Four exchangeable water columns plug into one bar on an upright steel wall, and we need 400 bars a year. Measure from the bar's middle, at the height of its ports.

Each column has two plain spigots 30 mm apart. Ports lie at ±37.5, ±67.5, ±142.5 and ±172.5 mm. The columns land on a plane 30 mm in front of the wall, and the spigots go 14 mm beyond it. They measure 14.2 mm at that plane and 14.1 mm at 5.7 mm depth, where a 14 x 2.5 mm O-ring should seal.

From behind, through 24 mm holes in the wall, come push-fit fittings with G1/4 stems 9 mm long, each sealing on the bar's rear face.

M6 x 100 screws come through the wall at ±52.5 and ±157.5 mm, 24 mm above the ports. They are the posts on which nuts hold the columns. The bar must stay in place while columns are off.

At 4 bar a column pushes away with 125 N. The water is at 5 to 45 °C, partly ultrapure, and must pick up nothing.

Ultrapure water rules out most metals, and PP gives off little and takes threads. I saw the bar from PP stock and mill it to 380 x 55 x 30 mm. One bar for all eight ports keeps their spacing true, because the sockets are bored in one setting.

Each port is bored from both faces. The rear 14 mm carry the G1/4 thread, longer than the 9 mm stem. The front 16 mm are a 14.5 mm socket, so a spigot ends 2 mm before its bottom and the column lands on the bar's face first.

The O-ring groove is 18.1 mm across. That leaves 2 mm beside the spigot, which squeezes the 2.5 mm ring by 20%. A 30° lead-in guides the spigot. Below the groove 6 mm of wall remain.

The post holes are threaded M6 for the rear 15 mm only and 6.6 mm wide in front. A post's head and this thread clamp the bar to the wall, so it stays there when the column nuts are off. A column's thrust loads the thread with 125 N / (π x 6 x 15 mm²) = 0.4 MPa.

The model, in build123d:

```python
"""Dock."""

from math import radians, tan
from build123d import *

G14 = 13.16
COLUMN_X = (-205, -100, 5, 110)
COLUMN_IN, POST_OFF = -30, 24  # the inlet lies beside the outlet, and the post above, between the two
DOCK_L, DOCK_W, DOCK_T, DOCK_EDGE, DOCK_X = 380, 55, 30, 15, sum(COLUMN_X) / 4 + COLUMN_IN / 2
SOCKET_D = 14.5
SOCKET_DEEP = 16
SEAL_D = 18.1
SEAL_W = 3.4
SEAL_AT = 5.7
POST_HOLE = 6.6
POST_TAP = 15
DOCK_PORTS, DOCK_POSTS = [x + dx for x in COLUMN_X for dx in (COLUMN_IN, 0)], [x + COLUMN_IN / 2 for x in COLUMN_X]


def block(low, high):
    return Solid.make_box(*(Vector(high) - Vector(low)), Plane(low))


def turned(*outline):
    """A round body about z, from its (diameter, z) outline."""
    with BuildPart() as part:
        with BuildSketch(Plane.XZ):
            Polygon((0, outline[0][1]), *[(d / 2, z) for d, z in outline], (0, outline[-1][1]), align=None)
        revolve(axis=Axis.Z)
    return part.part


def cut(*solids):
    add(list(solids), mode=Mode.SUBTRACT)


groove = [(SOCKET_D, DOCK_T - SEAL_AT - SEAL_W / 2), (SEAL_D, DOCK_T - SEAL_AT - SEAL_W / 2), (SEAL_D, DOCK_T - SEAL_AT + SEAL_W / 2), (SOCKET_D, DOCK_T - SEAL_AT + SEAL_W / 2)]
with BuildPart() as part:
    add(block((-DOCK_L / 2, -DOCK_EDGE, 0), (DOCK_L / 2, DOCK_W - DOCK_EDGE, DOCK_T)))
    with Locations(*[(DOCK_X - x, 0) for x in DOCK_PORTS]):
        cut(turned((G14, 0), (G14, DOCK_T - SOCKET_DEEP), (SOCKET_D, DOCK_T - SOCKET_DEEP), *groove, (SOCKET_D, DOCK_T - 1.5), (SOCKET_D + 3 * tan(radians(30)), DOCK_T)))
    with Locations(*[(DOCK_X - x, POST_OFF) for x in DOCK_POSTS]):
        cut(turned((6, 0), (6, POST_TAP), (POST_HOLE, POST_TAP), (POST_HOLE, DOCK_T)))

result = part.part
```
